Two of these cross-members, 340 mm apart, carry the turning spray arm of an overhead car wash between the carriage's end frames. Measured from its middle, each ends at ±868 mm against a flange that is welded on and has a 44 × 24 mm slot to vent and drain the tube, and carries the arm's pivot on two pads welded on top at ±90 mm. With the arm pointing fore or aft, one member takes up to 2 kN on those pads. M6 screws hold a belly plate from below at ±230 and ±680 mm and an electrical box from above at 425 and 535 mm to one side; cover brackets are welded to its outer side at ±440 mm, and the inside can't be reached. It is damp in there, and 400 are needed a year.

Bending decides the section. Taken as simply supported, the member sees 1 kN × (868 − 90) mm = 778 N m between the pads. A 60 × 40 × 3 box laid flat has a section modulus of about 6.7 cm³ with its round corners, so it works at about 115 MPa, roughly half the yield of S235. Laid flat it also offers the pads a flat seat, 48 mm wide between the round corners.

A 3 mm wall gives an M6 screw only three turns of thread, and no nut can be held inside. So the six screw points are 9 mm holes for blind rivet nuts, drilled in a jig through one wall only. The nearest of them lies 230 mm from the middle, where the moment has already fallen.

The tube is sawn to 1,736 mm, drilled, welded up and galvanised. The zinc narrows the holes by about 0.1 mm, so they are drilled out to 9 mm again before the rivet nuts are set.

CAD program (CadQuery, mm):

```python
"""Lower strut, drawn with its length along z from the middle, and its top toward +y."""

import cadquery as cq

THICK = 10
PLATE = 8
END_X = 886  # outer face of an end plate
STRUT_W, STRUT_H, STRUT_WALL = 60, 40, 3
STRUT_HALF = END_X - PLATE - THICK
RIVET_D = 9
BELLY_X = (-680, -230, 230, 680)
BOX_X = -480
BOX_LUG = 55
BOTH = (1, -1)


def box_section(w, h, wall, length):
    outer = cq.Workplane("XY").box(w, h, length).edges("|Z").fillet(2 * wall)
    inner = cq.Workplane("XY").box(w - 2 * wall, h - 2 * wall, length).edges("|Z").fillet(wall)
    return outer.cut(inner)


tube = box_section(STRUT_W, STRUT_H, STRUT_WALL, 2 * STRUT_HALF)

belly_holes = (
    cq.Workplane("XZ", origin=(0, -STRUT_H / 2, 0))
    .pushPoints([(0, x) for x in BELLY_X])
    .circle(RIVET_D / 2)
    .extrude(-(STRUT_WALL + 1))
)
box_holes = (
    cq.Workplane("XZ", origin=(0, STRUT_H / 2, 0))
    .pushPoints([(0, BOX_X + s * BOX_LUG) for s in BOTH])
    .circle(RIVET_D / 2)
    .extrude(STRUT_WALL + 1)
)

result = tube.cut(belly_holes).cut(box_holes)
```
